A drone's battery box is open at the rear and needs a door that a hirer can take off by hand. Heights are from the box's underside.

The box is 117 mm high, 263 mm wide at the bottom and 196 mm at the top, with 1.5 mm walls leaning 16°. Inside each wall a second sheet, 1.5 mm thick, comes down from the roof to 89 mm. Each wall has a 3.6 mm hole for an M3 thumb screw at 49 mm, 14 mm ahead of the rear edge.

- Two battery packs end 9.5 mm ahead of the rear edge. Foam pads between them and the door stay squeezed to 8 mm. With the nose up, the packs lean on the door with 50 N.
- Two 7.5 mm leads come out side by side, 8 mm up and 106 mm left of the middle. They stay connected while the door is off. A U-shaped rubber grommet, 1.5 mm thick and glued into the door, keeps them off its edge.
- A pull tab goes on at 48 mm, with two 3.2 mm rivets 24 mm apart.

Warm air must get out. Outdoors; 600 a year.

For 600 a year, a panel of 1.5 mm 5052-H32, laser cut and bent, needs no tooling of its own. It fills the opening flush with the rear edge, which leaves the pads their 8 mm.

Each side has a flange reaching 24 mm forward along the leaning wall, with 0.5 mm of play. The flanges start 4 mm below the roof's inner sheet, so both lie against the wall without stacking up. Each takes an M3 clinch nut, and the thumb screws go in from outside.

The leads pass through a notch 22 mm wide and 14 mm high. Lined with the grommet, it leaves 19 mm for the two leads' 15 mm; without it they would chafe on the sheet and could short. It is open at the bottom, so the door comes away while they stay plugged in. Eight upright slots, 28 × 7 mm, let warm air out near the top, above the area the packs push on.

The cut edges are brushed to a 0.25 mm break, since hands touch them, and the door is powder coated.

The model, in CadQuery:

```python
"""Box door. Heights count from the plane of the drone's arms, so the box's underside lies on z = -203; x points to the rear, and -y to the left."""

import math
import cadquery as cq

LEG_D = 17.462
SPLAY = 16
SKID_Y = 197
SKID_Z = -400
SHEET, BEND_R, EDGE_BREAK = 1.52, 1.6, 0.25
BOX_REAR = 112
BOX_TOP = -86
BOX_BOTTOM = -203
HOOD_FLANGE = 28
DOOR_BOLT, DOOR_FLANGE, DOOR_PLAY, DOOR_CLINCH_HOLE = (98, -154), 24, 0.5, 4.2
TAB_Z = -166
TAB_RIVET = (12, 11)
LEAD_Y = -106
LEAD_NOTCH = (22, 14)


def sin(angle):
    return math.sin(math.radians(angle))


def cos(angle):
    return math.cos(math.radians(angle))


def tan(angle):
    return math.tan(math.radians(angle))


def leg_y(z):
    return SKID_Y - (z - SKID_Z) * tan(SPLAY)


def box_y(z, depth=0):
    """Half width of the battery box, whose sides lie against the legs; depth: under its skin."""
    return leg_y(z) - (LEG_D / 2 + depth) / cos(SPLAY)


def on_box(x, z, side):
    """A place on the box's side, its z axis pointing outward and its x axis along the box."""
    return cq.Plane((x, side * box_y(z), z), (-side, 0, 0), (0, side * cos(SPLAY), sin(SPLAY)))


DOOR_LOW = BOX_BOTTOM + SHEET + 0.5

low, high, flange_top = DOOR_LOW, BOX_TOP - SHEET - 0.5, BOX_TOP - HOOD_FLANGE - 4
inside = BOX_REAR - SHEET
tangent = 2 * SHEET + DOOR_PLAY + BEND_R  # from the box's skin to the start of a flange's bend
flange_length = (flange_top - low - 6) / cos(SPLAY)
corners = [
    (box_y(low, tangent), low),
    (box_y(flange_top + 2, tangent), flange_top + 2),
    (box_y(flange_top + 2, tangent + 0.5), flange_top + 2),
    (box_y(high, tangent + 0.5), high),
]

door = (
    cq.Workplane("YZ", origin=(inside, 0, 0))
    .polyline(corners + [(-y, z) for y, z in corners[::-1]])
    .close()
    .extrude(SHEET)
)

# notch for the battery leads
notch = (
    cq.Workplane("YZ", origin=(inside, LEAD_Y, low))
    .rect(LEAD_NOTCH[0], 2 * LEAD_NOTCH[1])
    .extrude(SHEET)
    .edges("|X")
    .fillet(6)
)

# vents
vents = (
    cq.Workplane("YZ", origin=(inside, 0, high - 24))
    .rarray(18, 1, 8, 1)
    .slot2D(28, 7, 90)
    .extrude(SHEET)
)
door = door.cut(notch).cut(vents)

# bent flanges along the box's sides
across = cq.Plane((0, box_y(flange_top), flange_top), (1, 0, 0), (0, -sin(SPLAY), cos(SPLAY)))
flange = (
    cq.Workplane(across)
    .moveTo(BOX_REAR, -tangent - 0.5)
    .lineTo(BOX_REAR, -tangent)
    .tangentArcPoint((inside - BEND_R, -SHEET - DOOR_PLAY), relative=False)
    .lineTo(BOX_REAR - DOOR_FLANGE, -SHEET - DOOR_PLAY)
    .lineTo(BOX_REAR - DOOR_FLANGE, -2 * SHEET - DOOR_PLAY)
    .lineTo(inside - BEND_R, -2 * SHEET - DOOR_PLAY)
    .tangentArcPoint((inside, -tangent), relative=False)
    .lineTo(inside, -tangent - 0.5)
    .close()
    .extrude(-flange_length)
)
door = door.union(flange).union(flange.mirror("XZ"))


def is_cut(edge):
    """Whether an edge is a long cut one, and not the line where a bend starts or ends."""
    bend_line = abs(edge.Length() - flange_length) < 0.01 and edge.Center().x > BOX_REAR - DOOR_FLANGE / 2
    return edge.Length() > 2 * (SHEET + BEND_R) + 1 and not bend_line


# The deburring brush takes both sides off each cut but the short ones in the bends.
door = door.edges().filter(is_cut).chamfer(EDGE_BREAK)

for s in (1, -1):
    door = door.cut(
        cq.Workplane(on_box(*DOOR_BOLT, s))
        .workplane(offset=-SHEET)
        .circle(DOOR_CLINCH_HOLE / 2)
        .extrude(2 * SHEET + 0.5, both=True)
    )

door = door.cut(
    cq.Workplane("YZ", origin=(BOX_REAR, 0, TAB_Z + TAB_RIVET[1]))
    .pushPoints([(-TAB_RIVET[0], 0), (TAB_RIVET[0], 0)])
    .circle(3.3 / 2)
    .extrude(2 * SHEET + 0.5, both=True)
)

result = door
```
